Design the plate that joins a ring-shaped wire-rope isolator to the four clamps above it, on a drone that carries survey instruments.

Positions are from the isolator's centre:
- Isolator ring: 62 to 70 mm in radius, with four M3 threads at 66 mm radius, at 45 degrees to the rails.
- Clamps: four 8 x 8 mm stems with M3 threads, at 77.5 mm to either side and 55 mm fore and aft. They stand on the plate's upper face.
- The plate lies flat between the two. The clamps' screws are M3 x 8 from below and need 5 mm of thread.
- Load: 6 kg in a 3 g landing, 177 N, shared by the four clamps.
- Every gram costs flight time.

2,000 are needed a year.

All the interfaces lie in one plane, so a flat 3 mm plate of 6061-T6, cut by laser, does the job without tooling. With 3 mm, the M3 x 8 screws keep their 5 mm in the clamps.

The plate is a ring, 150 mm outside and 104 inside, that covers the isolator's own ring. Nothing is fastened in the middle, and leaving it open saves 69 g.

Four ears, 14 mm wide, reach out to the clamps, 95 mm from the centre. Each carries 44 N, 20 mm beyond the ring's edge. That is 0.9 N m on a section of 21 mm³, or 42 MPa, far below the alloy's yield. The ears run into the ring with 6 mm radii, so there is no sharp corner where the bending is greatest. All eight holes are 3.4 mm, which gives the clamps some play to line up with the rails.

The model, in OpenSCAD:

```openscad
// Isolator top.

$fn = 192;

M3_CLEAR = 3.4;
ARM_STEP = 60;
HANGER_HOLE = [144, -6.35];
MOUNT_D = 150;
MOUNT_T = 3;
MOUNT_SPAN = 55;
CAGE_R = 66;
EAR_W = 14;
EAR_FILLET = 6;
eps = 0.01;

RAIL_X = HANGER_HOLE[0] * cos(ARM_STEP) - HANGER_HOLE[1] * sin(ARM_STEP);  // payload rails 155 apart
SIDES = [1, -1];
MOUNT_EARS = [for (s = SIDES, y = [-MOUNT_SPAN, MOUNT_SPAN]) [s * RAIL_X, y]];

function ring(radius, count, start = 0) =
    [for (k = [0 : count - 1])
        radius * [cos(start + 360 * k / count), sin(start + 360 * k / count)]];

CAGE_HOLES = ring(CAGE_R, 4, 45);

module hole(d, z0, z1, places = [[0, 0]]) {
    for (p = places)
        translate([p[0], p[1], z0 - eps])
            cylinder(d = d, h = z1 - z0 + 2 * eps);
}

// A slot through the centre, with an ear at each end.
module ear_pair(p) {
    hull()
        for (s = SIDES)
            translate(s * p)
                circle(d = EAR_W);
}

module plan() {
    difference() {
        offset(r = -EAR_FILLET)
            offset(delta = EAR_FILLET)
                union() {
                    circle(d = MOUNT_D);
                    for (i = [0, 1])
                        ear_pair(MOUNT_EARS[i]);
                }
        circle(r = CAGE_R - 14);
    }
}

difference() {
    linear_extrude(height = MOUNT_T)
        plan();
    hole(M3_CLEAR, 0, MOUNT_T, concat(MOUNT_EARS, CAGE_HOLES));
}
```
